Inside a pump's valve head, a cam drives this part 2 mm forward to squeeze two rubber seals, and the air passes through it. Sizes in mm from the centre of its front face, at rest.
- Seals bear on the front: Schrader at x 6.25 (11 outside, 8.3 bore), Presta at x -6.25 (10, 7.3).
- A Schrader valve's rim stops 6.5 ahead. Its core must be pressed open when the plate is forward, and left alone at rest. A Presta tip may reach 10 behind.
- The cam bears 13 behind.
- It slides in a round-ended slot, 11.2 x 23.7.
- Hose 4 x 7 enters from +x, 7.5 behind, through a gap 6.2 high; its nut snaps under a 10.2 flange.
- A 4 mm rubber ball on a stalk, put in from above, must shut the unused port. The stalk's root is a rubber stopper, 5.8 x 8.4 and 2.3 thick, which is pressed in to close the ball's way in. A 2.5 mm rubber ball can plug a tool opening.
- 200 N, 6 bar; 200,000 a year.

This piece holds the air, takes the cam's 200 N and carries a thin hose tail, so I mould it in PA6-GF30. It is 11 x 23.5 mm with round ends, 0.1 mm a side free in its slot, and 13 mm deep to meet the cam.

Each valve has its own room in the front: 5.2 mm deep for Schrader and 11 mm for Presta. A pin stands in the Schrader room and reaches 6.2 mm beyond the front face. At rest it ends 0.3 mm short of the valve's rim; forward, it goes up to 1.7 mm past.

The hose opens into a closed chamber between the rooms, so no air gets round the outside of the seals. The rubber ball hangs there between two 2.2 mm seats. One mould pin forms both, which keeps them in line, and the small ball plugs its way in.

The hose's 9 mm boss has flats 6 mm apart, to slide in the gap.

CAD program (OpenSCAD, mm):

```openscad
// Pressure plate.

$fn = 96;
eps = 0.01;

DRAFT = 1;  // degrees; long cores have half of it
SLOPE = tan(DRAFT);
HOSE_BORE = 4;
BARB_BORE = 2.6;
STUB_D = 9;
STUB_FLATS = 6;
FLANGE_D = 10.2;
FLANGE_Z = 3;
FLANGE_TOP = 4.5;
HOSE_SEAT = 11.5;
BARB_END = 18.5;
BARB_L = 2.5;
CHUCK_W = 27;
FACE_T = 2;
PORT_X = 6.25;
INLET_Y = 21.5;
SEAL_L = 12;
SEAL_GRIP = 5.5;
POCKET = 11.2;
PLATE_L = 13;
PLATE_PLAY = 0.1;
// the plate's rooms for the valves' tips
ROOM = [5.6, 7.2];
SCHRADER_ROOM = 5.2;
PRESTA_ROOM = 11;
PIN_L = SEAL_L - SEAL_GRIP - 0.3;  // with the lever open, its pin stays behind the stop for the Schrader valve's rim
SELECTOR_D = 4;
SELECTOR_Y = 3.8;
SELECTOR_Z = -1.4;
SEAT_D = 2.2;
SEAT_X = 2.4;
CHAMBER = [1.4, 8.8];
STOPPER_Z = 3.2;
PLATE_Y = FACE_T + SEAL_L;
PLATE_T = POCKET - 2 * PLATE_PLAY;

inlet = [CHUCK_W / 2, INLET_Y - PLATE_Y, 0];
floor = SELECTOR_Z - SELECTOR_D / 2 - 0.5;

// Arc of radius r that rounds the corner b between a and c.
function fillet(a, b, c, r, steps = 16) =
    let (
        u = (a - b) / norm(a - b),
        v = (c - b) / norm(c - b),
        half = acos(u * v) / 2,
        centre = b + (u + v) / norm(u + v) * r / sin(half),
        from = b + u * r / tan(half) - centre,
        to = b + v * r / tan(half) - centre,
        sweep = 180 - 2 * half
    )
    [for (i = [0:steps])
        centre + (from * sin(sweep * (1 - i / steps)) + to * sin(sweep * i / steps)) / sin(sweep)];

// Boss with its flange, and tail with two barbs for hose 4 x 7.
module hose_spigot(root) {
    stub = STUB_D / 2;
    flange = FLANGE_D / 2;
    tail = HOSE_BORE / 2 + 0.2;
    barb = HOSE_BORE / 2 + 0.5;
    seat = stub - (HOSE_SEAT - FLANGE_TOP) * SLOPE / 2;
    rotate_extrude()
        polygon(concat(
            [[0, root], [stub + 0.5, root]],
            fillet([stub + 0.5, root], [stub, root + 0.5], [stub, FLANGE_Z], 1),
            [[stub, FLANGE_Z], [flange, FLANGE_Z], [flange, FLANGE_Z + 0.6], [stub, FLANGE_TOP]],
            fillet([stub, FLANGE_TOP], [seat, HOSE_SEAT], [tail + 0.5, HOSE_SEAT], 0.3),
            fillet([seat, HOSE_SEAT], [tail + 0.5, HOSE_SEAT], [tail, BARB_END - 2 * BARB_L], 0.8),
            [[tail, BARB_END - 2 * BARB_L], [barb, BARB_END - 2 * BARB_L],
             [tail, BARB_END - BARB_L], [barb, BARB_END - BARB_L],
             [tail, BARB_END], [0, BARB_END]]
        ));
}

module hose_bore(root) {
    translate([0, 0, root])
        cylinder(h = BARB_END - root + eps, r1 = BARB_BORE / 2 - (BARB_END - root) * SLOPE / 2, r2 = BARB_BORE / 2);
}

// Plan of the selector's chamber.
module chamber(grow = 0) {
    offset(r = 1 + grow)
        square([2 * SEAT_X - 2, CHAMBER[1] - CHAMBER[0] - 2], center = true);
}

module slab() {
    rotate([-90, 0, 0])
        linear_extrude(PLATE_L)
            hull()
                for (x = [-PORT_X, PORT_X])
                    translate([x, 0]) circle(d = PLATE_T);
}

// the boss has two flats where it slides in the body's slot
module boss() {
    difference() {
        translate(inlet) rotate([0, 90, 0]) hose_spigot(-4);
        for (side = [-1, 1])
            translate([0, 0, side * (STUB_FLATS + STUB_D) / 2])
                cube([CHUCK_W + 0.6, 2 * PLATE_L + 2, STUB_D], center = true);
    }
}

module room(depth) {
    rotate([-90, 0, 0])
        hull()
            for (side = [-1, 1])
                translate([0, side * (ROOM[1] - ROOM[0]) / 2, -eps])
                    cylinder(h = depth + eps, r1 = ROOM[0] / 2, r2 = ROOM[0] / 2 - depth * tan(DRAFT / 2));
}

// the cam pushes it on to a Schrader valve's core
module pin() {
    translate([PORT_X, -PIN_L, 0])
        rotate([-90, 0, 0])
            cylinder(h = PIN_L + SCHRADER_ROOM + eps, r1 = 0.85, r2 = 1.2);
}

module selector_chamber() {
    depth = STOPPER_Z - floor;
    translate([0, (CHAMBER[0] + CHAMBER[1]) / 2, STOPPER_Z]) {
        hull() {
            linear_extrude(eps) chamber();
            translate([0, 0, -depth]) linear_extrude(eps) chamber(-depth * tan(DRAFT / 2));
        }
        linear_extrude(PLATE_T) chamber(0.3);
    }
}

difference() {
    union() {
        slab();
        boss();
    }

    translate([PORT_X, 0, 0]) room(SCHRADER_ROOM);
    translate([-PORT_X, 0, 0]) room(PRESTA_ROOM);

    selector_chamber();

    translate(inlet) rotate([0, 90, 0]) hose_bore(SEAT_X - 0.2 - CHUCK_W / 2);

    // both seats
    translate([-CHUCK_W / 2, SELECTOR_Y, SELECTOR_Z])
        rotate([0, 90, 0])
            cylinder(h = CHUCK_W / 2 + PORT_X - 1.6, d = SEAT_D);

    // cored beside the inlet
    for (side = [0, 1])
        mirror([0, 0, side])
            translate([PORT_X + 0.3 - 4.5 / 2, SCHRADER_ROOM + 3.7 - 4.4 / 2, 3])
                cube([4.5, 4.4, 3]);
}
pin();
```
